We need the piece that straps a toy's motor to its swivelling drive platform and carries the swivel pivot. Datum: pivot axis x = 0, top of the motor shelf z = 0.

- Motor: can 21 mm across, 25 high, its edges rounded to 1 mm, axis at x = 14.5. On top, a boss 8 across and 2 high, and a nub 2 across at x = 21.5.
- Shelf, 0.91 thick: slots 1.1 x 3.2 (long in y) at x = -9.5, y = ±6, and at x = 25.8, y = 0.
- Pivot: spigot 4.6 across, under a 10 mm flange.
- Deck above: underside at z = 28.9, top at 29.8. Its arc slot, between radii 8.6 and 10.6 on the -x side, must end the swing at ±60°. Each end edge is parallel to the 60° radius and 2.5 beyond it.

A pat on the dog puts 23 N down on the pivot, without set. A 90 N pull on the wheels may bend the piece but not free it. Indoor use; 50,000 a year.

One strip can do all three jobs: hold the motor, carry the pivot and stop the swing. I stamp it from 0.91 mm DC01 in a progressive die.

The top lies on the can, with holes of 8.2 and 2.2 mm for boss and nub, so the nub keeps the motor from turning. Two legs go down in front, and one behind, which clears the can by 0.3 mm. Their 3 mm tabs pass the shelf and are turned over. Between the front legs a lug, 5 mm wide, is folded up instead. It reaches 0.6 mm above the deck and meets the slot's ends at ±60°.

The legs stand 35.2 mm apart, with the pivot 9.5 mm from the front ones. As a simple beam, 23 N gives 159 N mm. Beside the 4.7 mm pivot hole 12.3 mm of width is left, so the stress is 94 MPa: no set. At 90 N it would be 370 MPa, and the strip bends. Whether the tabs hold then must be tested.

The model, in FreeCAD:

```python
"""Yoke. Straps the motor down, and carries the pivot and the lug that ends the swivel.
Here z = 0 is the top of the can, 25 mm above the shelf; SHELF_Z is counted from the floor."""

import math
import FreeCAD as App
import Part
from FreeCAD import Vector

HEAVY = 0.91                      # strip for what takes the knocks on the wheels
BEND_R, TAB_R = 0.6, 0.2          # inside radii: formed in the die, and turned over by hand
TAB = 3
TOE = 2.5
MOTOR_X = 14.5
MOTOR_LENGTH = 25
MOTOR_BOSS = 8
MOTOR_KEY = 7
SHELF_Z = 36.2
YOKE_Z, YOKE_FRONT, YOKE_BACK, YOKE_HALF, YOKE_LEG_Y, LUG = SHELF_Z + MOTOR_LENGTH, -9, 25.3, 8.5, 6, 5
PIVOT_SPIGOT = 4.6
PIVOT_SHOULDER = 2
WASHER = 1
PIVOT_Z = YOKE_Z + HEAVY
DECK_Z = PIVOT_Z + PIVOT_SHOULDER + WASHER
DECK_TOP = DECK_Z + HEAVY


def bend(x, z, y0, y1, dx, dz, radius=BEND_R):
    """A square bend about the axis along y at (x, z), in the quadrant toward dx and dz (1 or -1)."""
    z0, z1 = z + dz * radius, z + dz * (radius + HEAVY)
    root = Part.makePolygon([Vector(x, y0, z0), Vector(x, y1, z0), Vector(x, y1, z1), Vector(x, y0, z1), Vector(x, y0, z0)])
    return Part.Face(root).revolve(Vector(x, 0, z), Vector(0, 1, 0), 90 * dx * dz)


def outline(*corners):
    """A face through corners (x, y, z) or (x, y, z, radius)."""
    points = [Vector(*c[:3]) for c in corners]
    ends = []
    for i, corner in enumerate(corners):
        p = points[i]
        if len(corner) == 3:
            ends.append((p, p, p))
            continue
        radius = corner[3]
        u = (points[i - 1] - p).normalize()
        v = (points[(i + 1) % len(points)] - p).normalize()
        half = u.getAngle(v) / 2
        reach = radius / math.tan(half)
        middle = p + (u + v).normalize() * (radius / math.sin(half) - radius)
        ends.append((p + u * reach, middle, p + v * reach))
    edges = []
    for i, corner in enumerate(corners):
        edges.append(Part.LineSegment(ends[i - 1][2], ends[i][0]).toShape())
        if len(corner) == 4:
            edges.append(Part.Arc(*ends[i]).toShape())
    return Part.Face(Part.Wire(edges))


def tab(x, y, way):
    """A tab below the leg whose inside face is at x, turned over toward way (1 or -1)."""
    y0, y1 = y - TAB / 2, y + TAB / 2
    z = -MOTOR_LENGTH - (HEAVY + 0.01 - TAB_R)
    x0, x1, under = x + way * TAB_R, x + way * (TAB_R + TOE), z - TAB_R
    neck = outline((x, y0, -MOTOR_LENGTH), (x, y1, -MOTOR_LENGTH), (x, y1, z), (x, y0, z))
    toe = outline((x0, y0, under), (x0, y1, under), (x1, y1, under, 0.6), (x1, y0, under, 0.6))
    return [neck.extrude(Vector(-way * HEAVY, 0, 0)),
            bend(x0, z, y0, y1, -way, -1, TAB_R),
            toe.extrude(Vector(0, 0, -HEAVY))]


root, end = YOKE_FRONT + BEND_R, YOKE_BACK - BEND_R
lug, gap = DECK_TOP + 0.6 - YOKE_Z, LUG / 2 + 1

top = outline((root, -YOKE_HALF, 0), (end, -YOKE_HALF, 0), (end, YOKE_HALF, 0), (root, YOKE_HALF, 0),
              (root, gap, 0), (root + 0.8, gap, 0, 0.4), (root + 0.8, -gap, 0, 0.4), (root, -gap, 0))
top = top.extrude(Vector(0, 0, HEAVY))
for x, radius in ((0, PIVOT_SPIGOT / 2 + 0.05), (MOTOR_X, MOTOR_BOSS / 2 + 0.1), (MOTOR_X + MOTOR_KEY, 1.1)):
    top = top.cut(Part.makeCylinder(radius, HEAVY + 2, Vector(x, 0, -1)))
pieces = [top]

# the lug, turned up
z = HEAVY + BEND_R
pieces.append(Part.makeBox(0.8, LUG, HEAVY, Vector(root, -LUG / 2, 0)))
pieces.append(bend(root, z, -LUG / 2, LUG / 2, -1, -1))
face = outline((YOKE_FRONT, -LUG / 2, z), (YOKE_FRONT, LUG / 2, z),
               (YOKE_FRONT, LUG / 2, lug, 0.6), (YOKE_FRONT, -LUG / 2, lug, 0.6))
pieces.append(face.extrude(Vector(-HEAVY, 0, 0)))

# the front legs, one each side of the lug
for side in (-1, 1):
    inner, outer = side * gap, side * YOKE_HALF
    pieces.append(bend(root, -BEND_R, min(inner, outer), max(inner, outer), -1, 1))
    face = outline((YOKE_FRONT, inner, -BEND_R), (YOKE_FRONT, outer, -BEND_R),
                   (YOKE_FRONT, outer, -MOTOR_LENGTH, 0.5), (YOKE_FRONT, inner, -MOTOR_LENGTH))
    pieces.append(face.extrude(Vector(-HEAVY, 0, 0)))
    pieces += tab(YOKE_FRONT, side * YOKE_LEG_Y, 1)

# the back leg
pieces.append(bend(end, -BEND_R, -YOKE_HALF, YOKE_HALF, 1, 1))
face = outline((YOKE_BACK, -YOKE_HALF, -BEND_R), (YOKE_BACK, YOKE_HALF, -BEND_R),
               (YOKE_BACK, YOKE_HALF, 8 - MOTOR_LENGTH), (YOKE_BACK, 4.5, -MOTOR_LENGTH, 0.5),
               (YOKE_BACK, -4.5, -MOTOR_LENGTH, 0.5), (YOKE_BACK, -YOKE_HALF, 8 - MOTOR_LENGTH))
pieces.append(face.extrude(Vector(HEAVY, 0, 0)))
pieces += tab(YOKE_BACK, 0, -1)

result = pieces[0].multiFuse(pieces[1:]).removeSplitter()
Part.show(result)
```
